Base of a 25 kg benchtop instrument; it ties the outer panels together and carries the oven and electrics. 1,500 a year, dry indoor use.

Positions in mm: x from the centreline (right positive), y back from the front joint, h above the underside.
- Rubber feet, M4: x ±124, y 52 and 412.
- Side panels, inner faces x ±140.5: M2.5 at y 114, h 9; left also y 412, h 9.
- Front panel, rear face y 4: 3.5 mm screws at x ±105, h 10.
- Rear panel, inner face y 495: M3 at x ±90, h 10.
- Oven, M3 from below: (±123, 90), (±123, 205), (±45, 238).
- Supply, M4 from below: x -87 and 63, y 283 and 333.
- Lid-spring bracket, M4 from below: x -109 and -87, y 375 and 449. Thrust 240 N down.
- Circuit-board posts, 4.2 mm: x -63 and 43, y 389 and 487.
- M4 studs: (80, 391), (80, 439), (120, 422), (120, 482), (126, 395), (75, 468), (-95, 238).

The heavy units stand on one plane and the panels meet its rim, so this is one sheet with its edges turned up. I use 1.2 mm galvanised DX51D, punched and folded. It needs no finish afterwards, and 1,500 a year doesn't call for a press tool.

Six edges 17 mm high stiffen the sheet and give the outer panels something to screw to. Each side has two shorter edges with a gap between them, and the corners stay open, so no bend runs into another.

A bare 1.2 mm sheet holds too little thread. Where a screw bites in the floor, a collar is drawn out and tapped: 2.4 mm of thread for the M4 feet, 2.2 mm for the M2.5 panel screws. Studs and posts are pressed into plain holes.

The spring's 240 N comes down 26 mm from the left rear foot, so little of the sheet has to bend. The extra collar in the left edge, level with the spring, passes part of that thrust into the side panel.

The model, in CadQuery:

```python
"""Floor. z = 0 is the bench under the rubber feet; the underside, from which h is measured, lies at z = 16."""

import math

import cadquery as cq

SIDES = (1, -1)
HALF = 141.5
DEEP = 495
BOTTOM = 16
T = 1
T_FRAME = 1.2
BOARD = 25
INSIDE, BULKHEAD = HALF - T, 3
COLLAR = {2: 0.8, 2.5: 1, 3: 1.1, 4: 1.2}  # height of tapped collars
CLEAR = {2: 2.4, 2.5: 2.9, 3: 3.4, 4: 4.5}
FEET = [(s * 124, y) for s in SIDES for y in (52, 412)]
PANEL_FLOOR_SCREW = (114, 25)
REAR_FOOT_SCREWS = [(s * 90, 26) for s in SIDES]
CAM_X = -92
CAM_T = 12
CAM_Y = 412
POST_X = CAM_X - CAM_T / 2
POST_SCREWS = [(POST_X + s * 11, CAM_Y + t * 37) for s in SIDES for t in SIDES]
SPRING_SCREW = CAM_Y, 25  # takes the spring's thrust from the floor into the left panel
FASCIA_FEET = [(s * 105, 26) for s in SIDES]
LINER_Y = (51, 204)
CASE_Y = (LINER_Y[0] - BOARD, LINER_Y[1] + BOARD)
MOTOR_WALL = CASE_Y[1] + T
OVEN_FEET = [(s * 123, y) for s in SIDES for y in (90, 205)] + [(s * 45, MOTOR_WALL + 8) for s in SIDES]
SUPPLY = (-12, 308)
SUPPLY_SCREWS = [(SUPPLY[0] + s * 75, SUPPLY[1] + t * 25) for s in SIDES for t in SIDES]
MAIN_BOARD_AT = (-10, 438, 38)
MAIN_POSTS = [(MAIN_BOARD_AT[0] + s * 53, MAIN_BOARD_AT[1] + t * 49) for s in SIDES for t in SIDES]
RELAY = (80, 415)
EARTH_STUDS = [(126, 395), (75, 468), (-95, 238)]
RELAY_STUDS = [(RELAY[0], RELAY[1] + s * 24) for s in SIDES]
CONTACTOR = (120, 452)
CONTACTOR_STUDS = [(CONTACTOR[0], CONTACTOR[1] + s * 30) for s in SIDES]


def rods(plane, origin, d, length, points):
    return cq.Workplane(plane, origin=origin).pushPoints(points).circle(d / 2).extrude(length)


def collars(body, plane, origin, size, points, t=T, way=1):
    """Tapped collars, drawn out of the sheet along way from points on its far face."""
    length = way * (t + COLLAR[size])
    body = body.union(rods(plane, origin, size + t, length, points))
    return body.cut(rods(plane, origin, size, length, points))


def flange(corner, out, width, leg, t=T):
    """A right-angle bend of radius t and its leg. corner: the middle of the outer edge, as if it were sharp."""
    normal = cq.Vector(*out).cross(cq.Vector(0, 0, 1))
    c = math.sqrt(0.5)
    return (
        cq.Workplane(cq.Plane(origin=corner, xDir=out, normal=normal))
        .moveTo(-2 * t, 0)
        .threePointArc((-2 * t + 2 * t * c, 2 * t - 2 * t * c), (0, 2 * t))
        .lineTo(0, leg)
        .lineTo(-t, leg)
        .lineTo(-t, 2 * t)
        .threePointArc((-2 * t + t * c, 2 * t - t * c), (-2 * t, t))
        .close()
        .extrude(width / 2, both=True)
    )


t = T_FRAME
front = BULKHEAD + T
part = (
    cq.Workplane("XY")
    .box(2 * (INSIDE - 2 * t), DEEP - front - 4 * t, t, centered=(True, False, False))
    .translate((0, front + 2 * t, BOTTOM))
)
part = part.union(flange((0, front, BOTTOM), (0, -1, 0), 250, 17, t))
part = part.union(flange((0, DEEP, BOTTOM), (0, 1, 0), 240, 17, t))
for s in SIDES:
    for y in (130, 385):
        part = part.union(flange((s * INSIDE, y, BOTTOM), (s, 0, 0), 200, 17, t))
    part = collars(part, "YZ", (s * INSIDE, 0, 0), 2.5, [PANEL_FLOOR_SCREW], t, way=-s)
part = collars(part, "YZ", (-INSIDE, 0, 0), 2.5, [SPRING_SCREW], t)
part = collars(part, "XY", (0, 0, BOTTOM), 4, FEET, t)
part = collars(part, "XZ", (0, DEEP, 0), 3, REAR_FOOT_SCREWS, t)
part = part.cut(rods("XZ", (0, front, 0), 4, -t, FASCIA_FEET))
for d, points in (
    (CLEAR[3], OVEN_FEET),
    (CLEAR[4], SUPPLY_SCREWS + POST_SCREWS),
    (4.2, MAIN_POSTS),
    (4, RELAY_STUDS + EARTH_STUDS + CONTACTOR_STUDS),
):
    part = part.cut(rods("XY", (0, 0, BOTTOM), d, t, points))

result = part
```
